On a boat's pitch pivot, an 8 mm shaft is fixed in a base 48 mm wide and turns in two 608 ball bearings. Something must keep the base centred between them.

From the middle of the base, its sides are at 24 mm and the bearings' inner faces at 27 mm, on both sides. The inner ring is 12.5 mm across where it faces the base, and the outer ring begins at 12.7 mm. Only the inner ring turns with the shaft, so only that ring may be touched.

The end load is under 10 N: the sideways part of a 100 N tow at 5° of yaw. Pitch must stay free in spray. The shaft measures 8.005 mm. Four pieces a year.

A plain ring on the shaft does this. It is 2.8 mm long in a 3 mm gap. The 0.2 mm left over means the parts go together without squeezing the bearings, while the base can hardly wander.

The outside is 12 mm, so the ring bears on the inner race and stays 0.35 mm inside the start of the outer one. A larger ring could rub there and add friction to the pitch. The bore is reamed to 8.1 mm and slides on by hand.

It is turned from 303 stainless, which needs no coating that could flake into a bearing. The outer edges are broken by 0.3 mm.

The model, in FreeCAD:

```python
"""Pitch collar. Bears on the inner ring only."""

import FreeCAD as App
import Part
from FreeCAD import Vector

PILLOW_WIDTH = 48
CLEVIS_WIDTH = 70
CHEEK = 8
CHEEK_IN = CLEVIS_WIDTH / 2 - CHEEK
SPACER_D, SPACER_BORE, SPACER_LENGTH = 12, 8.1, CHEEK_IN - PILLOW_WIDTH / 2 - 0.2

piece = Part.makeCylinder(SPACER_D / 2, SPACER_LENGTH)
rims = [e for e in piece.Edges if isinstance(e.Curve, Part.Circle)]
piece = piece.makeChamfer(0.3, rims)
bore = Part.makeCylinder(SPACER_BORE / 2, SPACER_LENGTH + 2, Vector(0, 0, -1))

result = piece.cut(bore)
Part.show(result)
```
